The robot's lift drive hangs below the deck in a round shroud, 226 mm inside. Please close that shroud from below. Measure from the robot's axis, x to the right and y to the back. Three 8 mm spacers with M4 threads end on the cover at (-52, -76), (45, 88) and (76, -66). Two plug hoods pass through it at (49, -15) and (44, 7); allow them 44 x 18 and 58 x 18, long sides along x. Two fingers must reach the vacuum fittings at (0, 92) and (14, 92). A light belt guard stands on top, with M3 threads at (-64, -12) and (-64, 24); nothing else loads the cover. The robot's 86 mm column sinks into the shroud at up to 330 mm/s, and the air it displaces should leave downward. Cleanroom use, twenty a year.

This cover has to close the shroud, yet let plugs, fingers and air through. All of that is a flat outline with holes, so it is laser-cut from 2 mm 5052 sheet, with no bends.

The disc is 225 across, which leaves 0.5 all round inside the shroud. Three 4.5 holes meet the spacers and two of 3.4 the belt guard. Each plug hood has its own window, with a 4 mm web between the two. The fittings are only 14 apart, so their windows run together into one opening of 46 x 26, wide enough for two fingers.

The sinking column displaces 5809 mm² x 330 mm/s, or 1.9 litres a second. Nine slots of 46 x 5 give about 2020 mm², so the air leaves at roughly 1 m/s even if the other openings are blocked. The slots lie on the left, clear of plugs and guard.

The model, in OpenSCAD:

```openscad
// Bottom cover.

$fn = 96;

CLEAR_3 = 3.4;
CLEAR_4 = 4.5;

BODY_D = 226;
COVER_T = 2;
COVER_VENTS = [for (y = [-48:12:48]) [-27, y]];
COVER_VENT = [46, 5];
PORT_WINDOW = [32, 26];
HOOD_LS = [44, 58];  // 15 pins, 25 pins
HOOD_W = 18;
BELT_GUARD_SCREWS = [[-64, -12], [-64, 24]];
COVER_SPACERS = [[-52, -76], [45, 88], [76, -66]];
ROBOT_BOARD_AT = [35, -5];
ROBOT_PLUGS = [[14, -10], [9, 12]];  // 15 pins, 25 pins
BASE_PORTS = [[0, 92], [14, 92]];

module rounded_rect(size, r) {
    offset(r = r)
        square([size[0] - 2 * r, size[1] - 2 * r], center = true);
}

module slot(length, w) {
    hull()
        for (side = [-1, 1])
            translate([side * (length - w) / 2, 0])
                circle(d = w);
}

module holes(points, d) {
    for (p = points)
        translate(p)
            circle(d = d);
}

linear_extrude(height = COVER_T)
    difference() {
        circle(d = BODY_D - 1, $fn = 360);

        holes(COVER_SPACERS, CLEAR_4);

        // two fingers reach the fittings
        for (p = BASE_PORTS)
            translate(p)
                rounded_rect(PORT_WINDOW, 8);

        // the hoods of the two D-sub plugs pass
        for (i = [0:len(ROBOT_PLUGS) - 1])
            translate(ROBOT_BOARD_AT + ROBOT_PLUGS[i])
                rounded_rect([HOOD_LS[i], HOOD_W], 2);

        // let out the air that the column pumps
        for (p = COVER_VENTS)
            translate(p)
                slot(COVER_VENT[0], COVER_VENT[1]);

        holes(BELT_GUARD_SCREWS, CLEAR_3);
    }
```
